This is the front lower cover of a mobile robot that pallet trucks will hit. It must come off with hand tools.
- Datum: floor and body centre; y ahead, x sideways as seen from the front.
- Outline, shared with the plate above: sides at x = ±390, front flat at y = 450 between x = ±135, then tangent flanks of radius 370 through 41°, which run on straight to meet the sides at y = 348.6.
- It ends below the scanners' slot at height 208, clears the floor by 25 or more, and meets the rear cover at y = 0.
- M5 threads in brackets whose faces lie at x = ±388.5: y = 110 and 240, height 75.
- Jack keys, 6 mm, enter each side at y = 310, height 145.
- A 22 mm switch: x = 0, height 97.
- Sockets behind the right flank: 12° to 38° round it, heights 104 to 146.
- The base plate's nose, 250 wide, ends at y = 448, heights 32 to 40.
- 120 a year.

Every surface here is flat or curved one way, so one strip of 1.5 mm DC01 does it: laser cut with all its openings, rolled at the flanks, bent at the two rear corners of the flanks to a 4 mm outside radius, and powder coated. No forming tool is needed for 120 a year.

The sheet isn't meant to stop a pallet truck. Its inside face stands 0.5 mm ahead of the base plate's nose, so a blow at that height goes into the plate and a dented cover is simply replaced.

It runs from 30 to 208 mm above the floor and stops 0.5 mm short of the centre line, half of a 1 mm seam. Four screws hold it. Their holes are 6.6 for M5, so the cover can be set level. The key holes are 10 mm and the switch hole 22.3.

CAD program (OpenSCAD, mm):

```openscad
// Skirt front. The robot's front faces -y here, so the brief's y = 450 is y = -450; x and heights are the brief's.

$fn = 96;
eps = 0.1;

CLEAR_M6 = 6.6;
HALF_WIDTH = 390;
HALF_LENGTH = 450;
FRONT_FLAT = 135;
FLANK_R = 370;
FLANK_ANGLE = 41;
CORNER_R = 4;
SHEET = 1.5;
COVER_GAP = 1;  // between this cover and the rear one
SKIRT_Z = 30;
SLOT_Z = 208;
CHASSIS_Z = 40;
BUTTON_HOLE = 22.3;  // IEC 60947-5-1 panel hole
POWER_Z = 97;
BRACKET_THREAD_Z = 35;
SKIRT_SIDE = [for (y = [110, 240]) [y, CHASSIS_Z + BRACKET_THREAD_Z]];  // screws in each side of a half
PORT_ANGLE = 25;
PORT_HALF = 13;
PORT_Z = 125;
PORT_HEIGHT = 42;
JACK_Y = 310;
JACK_COLUMN_HEIGHT = 80;
JACK_HEAD_HEIGHT = 50;
JACK_KEY_Z = JACK_COLUMN_HEIGHT + JACK_HEAD_HEIGHT / 2;
KEY_HOLE = 10;
KEY_HOLES = [[JACK_Y, CHASSIS_Z + JACK_KEY_Z]];  // in the skirt's sides; a hexagon key winds each jack up through them

FLANK_CENTRE = [FRONT_FLAT, FLANK_R - HALF_LENGTH];
FLANK_STEPS = 82;
CORNER_STEPS = 16;

// Points of an arc, at angles from straight ahead.
function arc(centre, r, a, b, steps) =
    [for (i = [0:steps]) let (t = a + (b - a) * i / steps) centre + r * [sin(t), -cos(t)]];

// A point of the right front flank, at an angle from straight ahead.
function on_flank(r, angle) = FLANK_CENTRE + r * [sin(angle), -cos(angle)];

function corner_y(inset = 0) =
    let (p = on_flank(FLANK_R - inset, FLANK_ANGLE))
    p[1] + (HALF_WIDTH - inset - p[0]) * tan(FLANK_ANGLE);

// The front half of the body's outline from above.
module plan(inset = 0) {
    side = HALF_WIDTH - inset;
    r = CORNER_R - inset;
    corner = [side - r, corner_y(inset) + r * tan((90 - FLANK_ANGLE) / 2)];
    right = concat(
        arc(FLANK_CENTRE, FLANK_R - inset, 0, FLANK_ANGLE, FLANK_STEPS),
        arc(corner, r, FLANK_ANGLE, 90, CORNER_STEPS),
        [[side, 0]]
    );
    left = [for (i = [len(right) - 1:-1:0]) [-right[i][0], right[i][1]]];
    polygon(concat(right, left));
}

// The front half of a sheet wall.
module half_wall(z0, z1) {
    translate([0, 0, z0])
        linear_extrude(z1 - z0)
            difference() {
                plan();
                plan(SHEET);
                translate([-HALF_WIDTH - 1, -COVER_GAP / 2])
                    square([2 * HALF_WIDTH + 2, COVER_GAP]);
            }
}

// Holes through the right and the left side of a front half.
module side_holes(places, d) {
    for (p = places)
        translate([0, -p[0], p[1]])
            rotate([0, 90, 0])
                cylinder(d = d, h = 2 * (HALF_WIDTH + eps), center = true);
}

// The part of the right front flank that lies within half of the socket panel's middle.
module flank_sector(r0, r1, half) {
    a = PORT_ANGLE - half;
    b = PORT_ANGLE + half;
    polygon(concat(
        [on_flank(r0, a)],
        arc(FLANK_CENTRE, r1, a, b, 52),
        [on_flank(r0, b)]
    ));
}

difference() {
    half_wall(SKIRT_Z, SLOT_Z);

    // The side screws' holes are a size larger, so that the half can be set level.
    side_holes(SKIRT_SIDE, CLEAR_M6);
    side_holes(KEY_HOLES, KEY_HOLE);

    translate([0, -HALF_LENGTH + SHEET + eps, POWER_Z])
        rotate([90, 0, 0])
            cylinder(d = BUTTON_HOLE, h = SHEET + 2 * eps);

    translate([0, 0, PORT_Z])
        linear_extrude(PORT_HEIGHT, center = true)
            flank_sector(FLANK_R - 20, FLANK_R + 5, PORT_HALF);
}
```
